A driverless carrier sets a loaded wooden pallet down on its flat metal deck. Nine pads between deck and pallet stop it from sliding.

- Each pad lies in a pocket 91 x 131 with corner radii of 8.5, sunk 2 mm into the painted deck.
- The pallet must bear on the pads and never on the deck. Pads may stand at most 5 mm above the deck, because stand ledges pass over them.
- The pallet weighs 916 kg. On an uneven base three pads may carry it all, 3 kN each, with at least 100 mm of a pad's length covered.
- With this pallet the robot brakes at up to 2.4 m/s².
- Indoors, with dust, damp and some oil from forklifts.
- 3600 a year.

The pad has to grip wood, survive oil and stay put in a shallow pocket. NBR rubber does that, and a flat shape can be blanked from sheet on a steel-rule die, which is a cheap tool for 3600 a year.

The outline is 90 x 130 with 8 mm corners, so it drops into the pocket with 0.5 mm all round and the pocket's edge takes the sideways push. At 3 mm thick it stands 1 mm proud. That keeps the pallet off the deck and is far below the 5 mm limit.

Three pads carrying everything see 3000/(90 x 100) = 0.33 MPa, which is light for solid rubber. Braking at 2.4 m/s² asks for a friction of 2.4/9.81 = 0.245. Clean rubber on wood gives about 0.5 or more, dry or damp. A film of oil on pad or pallet can take it below 0.245 and let the pallet slide, so oily pads must be wiped clean before the robot carries a pallet, and a pallet with oil on its underside must not go on the robot. The faces stay plain: the lower one is free for adhesive, and the upper one has no grooves to collect dirt.

The model, in CadQuery:

```python
"""Deck pad."""

import cadquery as cq

PAD_W = 90
PAD_L = 130
PAD_T = 3

result = cq.Workplane("XY").rect(PAD_W, PAD_L).extrude(PAD_T).edges("|Z").fillet(8)
```
